- This is the long middle of a robot's turning column, between a lower hub and an upper head, both of S355.
- Datum: the hub's shoulder. The head's shoulder is 522 mm above it.
- Each neighbour enters the part with a spigot of Ø155.8 x 15 mm. The hub is Ø166 outside, the head Ø167.85.
- After painting, a ring nut M170 x 1.5 (crests at Ø168.4) must pass down over the whole length.
- Inside, a shaft of up to Ø84 turns freely.
- Loads: 250 N m of steady tipping; in a crash 4.1 kN m of torque or 1.6 kN m of bending.
- Tilt matters: the tool is 800 mm out from the axis.
- Needed: 400 a year.

Stiffness decides here, so I want nearly the largest diameter that the ring nut can pass. Ø166 leaves 1.2 mm a side under its crests, and about 1.1 after painting.

S355 welds well to hub and head. I start from 170 x 9 mm tube and turn the outside, which leaves a 7 mm wall. Steady tipping then tilts the top by 250,000 x 522 / (210,000 x 1.11e7) = 0.000056 rad, or 0.045 mm at the tool. Aluminium would triple that.

Both ends are bored to Ø156, 17 mm deep. The spigots centre with 0.2 mm of play and end 2 mm short of the bore's floor, so the shoulders meet. The wall is 5 mm there, the tube's own weakest section: 4.1 kN m gives 21 MPa of shear. The outer edges stay sharp, to meet the neighbours at the weld. Without a groove the TIG weld does not reach through the wall, so the seam is weaker still: it must be at least 2 mm deep after grinding, and then bears 49 MPa, which S355 takes easily. Both seams are ground flush before painting, because a raised bead would stop the ring nut.

CAD program (FreeCAD, mm):

```python
"""Column tube."""

import FreeCAD as App
import Part
from FreeCAD import Vector

LEAD = 0.5  # lead-in chamfer of seats, spigots and shaft ends
COLUMN_D = 166  # turned from tube, so that the column nut's crests pass its paint with 1.1 a side
COLUMN_STOCK, COLUMN_WALL, COLUMN_SOCKET = 170, 9, 156  # the tube as it comes, and its bored ends
COLUMN_TUBE_Z = 338
COLUMN_HEAD_Z = 860
TUBE_SOCKET = 17


def section(points):
    return Part.Face(Part.makePolygon([Vector(r, 0, z) for r, z in points + points[:1]]))


def socketed(bore, socket, outside, length):
    """The section of a tube whose ends are bored for spigots."""
    return [
        (socket / 2 + LEAD, 0),
        (outside / 2, 0),
        (outside / 2, length),
        (socket / 2 + LEAD, length),
        (socket / 2, length - LEAD),
        (socket / 2, length - TUBE_SOCKET),
        (bore / 2, length - TUBE_SOCKET),
        (bore / 2, TUBE_SOCKET),
        (socket / 2, TUBE_SOCKET),
        (socket / 2, LEAD),
    ]


COLUMN_TUBE_L = COLUMN_HEAD_Z - COLUMN_TUBE_Z
COLUMN_TUBE = socketed(COLUMN_STOCK - 2 * COLUMN_WALL, COLUMN_SOCKET, COLUMN_D, COLUMN_TUBE_L)

result = section(COLUMN_TUBE).revolve(Vector(0, 0, 0), Vector(0, 0, 1), 360)
Part.show(result)
```
